- Holds a substrate by vacuum and spins it at up to 8,000 rpm; pulled off by hand for washing in acetone.
- Datum: the centre of the substrate's underside; depths run down.
- Substrates: 100 mm wafers with a flat 47.3 from the centre, overhanging the support by at least 2; glass plates 100 x 100 x 2.
- Spindle nose: its end is 3.5 down. The first 4.5 are 9.96 in diameter, then a 2 mm cone leads to 11.96. Bore 3.5.
- An O-ring, 7.5 x 1.5, sits 2.5 below the nose's end.
- Two 2 mm drive pins, 9.5 below the end, reach to radius 9.75.
- A fixed neck with a 26 mm mouth surrounds the hub, its top 9.5 down. A splash disc turns with the spindle, its top 21 down.
- Vacuum at least 60 kPa. Torque 0.30 N m; push when fitted 50 N.
- 300 a year.

Low inertia and resistance to solvent suggest 6061 aluminium, turned from bar and hard anodised; the face is lapped flat.

The flat face is 90 mm, which leaves 2.3 mm of overhang at the wafer's flat. A 2 mm bevel falls away to a 94 mm rim. Six ring grooves and six rays, 1.5 wide and 0.6 deep, spread the vacuum over a circle of 83.5 mm: 5,480 mm² x 0.06 = 330 N. They meet at a 3 mm centre hole.

The 20 mm hub clears the neck's mouth by 3 mm and ends 20.5 down, 0.5 above the splash disc. Its 12 mm socket narrows to 10 mm for the last 4 mm, so the O-ring is squeezed only near the end of the push.

The pins drive in a slot 2.1 wide and 9 deep. The hub's end is cut into four ramps, 6 mm high, which turn the pins into the slot, so the user need not aim.

The model, in CadQuery:

```python
"""Chuck. Origin: the middle of its face."""

import cadquery as cq

EDGE_BREAK = 0.3
CHUCK_D, CHUCK_T = 94, 5  # substrates under 100 need a smaller chuck on the same nose
CHUCK_FACE_D = 90  # a SEMI M1 100 mm wafer overhangs it by 5, and by 2.3 at its primary flat; a bevel falls from it to the rim
CHUCK_BEVEL = (CHUCK_D - CHUCK_FACE_D) / 2
GROOVE_RINGS, GROOVE_RAYS, GROOVE_FIRST_R, GROOVE_PITCH = 6, 6, 8.5, 6.5
GROOVE_W, GROOVE_DEEP = 1.5, 0.6
GROOVE_RADII = [GROOVE_FIRST_R + k * GROOVE_PITCH for k in range(GROOVE_RINGS)]
CHUCK_HOLE = 3
HUB_D, HUB_ROOT_R, CHUCK_H = 20, 2, 20.5
SOCKET_D, SOCKET_DEEP = 12, 17  # 12 H7; its floor rests on the spindle's end
GLAND_D, GLAND_L, GLAND_CONE = 10, 4, 2  # the socket's narrow end; the O-ring meets it only once the pins are in the slot
SLOT_W, SLOT_DEEP = 2.1, 9  # takes the drive pins
HUB_RAMP = 6  # the hub's whole end is four helical ramps, which turn the pins into the slot


def chuck_blank():
    """The chuck as it is turned."""
    socket, gland, hub, rim, floor = SOCKET_D / 2, GLAND_D / 2, HUB_D / 2, CHUCK_D / 2, SOCKET_DEEP - CHUCK_H
    return (
        cq.Workplane("XZ")
        .moveTo(CHUCK_HOLE / 2, 0)
        .lineTo(CHUCK_HOLE / 2, floor)
        .lineTo(gland, floor)
        .lineTo(gland, floor - GLAND_L)
        .lineTo(socket, floor - GLAND_L - GLAND_CONE)  # lead-in for the O-ring
        .lineTo(socket, -CHUCK_H + EDGE_BREAK)
        .lineTo(socket + EDGE_BREAK, -CHUCK_H)
        .lineTo(hub - EDGE_BREAK, -CHUCK_H)
        .lineTo(hub, -CHUCK_H + EDGE_BREAK)
        .lineTo(hub, -CHUCK_T - HUB_ROOT_R)
        .tangentArcPoint((HUB_ROOT_R, HUB_ROOT_R))
        .lineTo(rim - EDGE_BREAK, -CHUCK_T)
        .lineTo(rim, -CHUCK_T + EDGE_BREAK)
        .lineTo(rim, -CHUCK_BEVEL)
        .lineTo(rim - CHUCK_BEVEL, 0)
        .close()
        .revolve(360, (0, 0, 0), (0, 1, 0))
    )


def hub_ramps():
    """What four ramps take from a hub's end at z = 0: they rise from two crests on y to the slot on x."""
    helix = cq.Wire.makeHelix(
        4 * HUB_RAMP, HUB_RAMP, HUB_D / 2, center=cq.Vector(0, 0, HUB_RAMP), dir=cq.Vector(0, 0, -1)
    )
    return (
        cq.Workplane("XZ")
        .moveTo(-HUB_D / 2, 0)
        .rect(HUB_D - GLAND_D, 2 * HUB_RAMP)
        .sweep(cq.Workplane(obj=helix), isFrenet=True)
        .mirror("XZ", union=True)
        .mirror("YZ", union=True)
    )


def face_grooves():
    """The rings and rays cut into the chuck's face."""
    grooves = cq.Workplane("XY")
    for radius in GROOVE_RADII:
        ring = cq.Workplane("XY").circle(radius + GROOVE_W / 2).circle(radius - GROOVE_W / 2).extrude(-GROOVE_DEEP)
        grooves = grooves.add(ring) if not grooves.solids().size() else grooves.union(ring)
    for k in range(GROOVE_RAYS // 2):
        ray = cq.Workplane("XY").rect(2 * GROOVE_RADII[-1], GROOVE_W).extrude(-GROOVE_DEEP)
        grooves = grooves.union(ray.rotate((0, 0, 0), (0, 0, 1), k * 360 / GROOVE_RAYS))
    return grooves


chuck = (
    chuck_blank()
    .cut(face_grooves())
    .cut(cq.Workplane("XY", origin=(0, 0, -CHUCK_H)).box(2 * HUB_D, SLOT_W, 2 * SLOT_DEEP))  # drive slot
    .cut(hub_ramps().translate((0, 0, -CHUCK_H)))
)

result = chuck
```
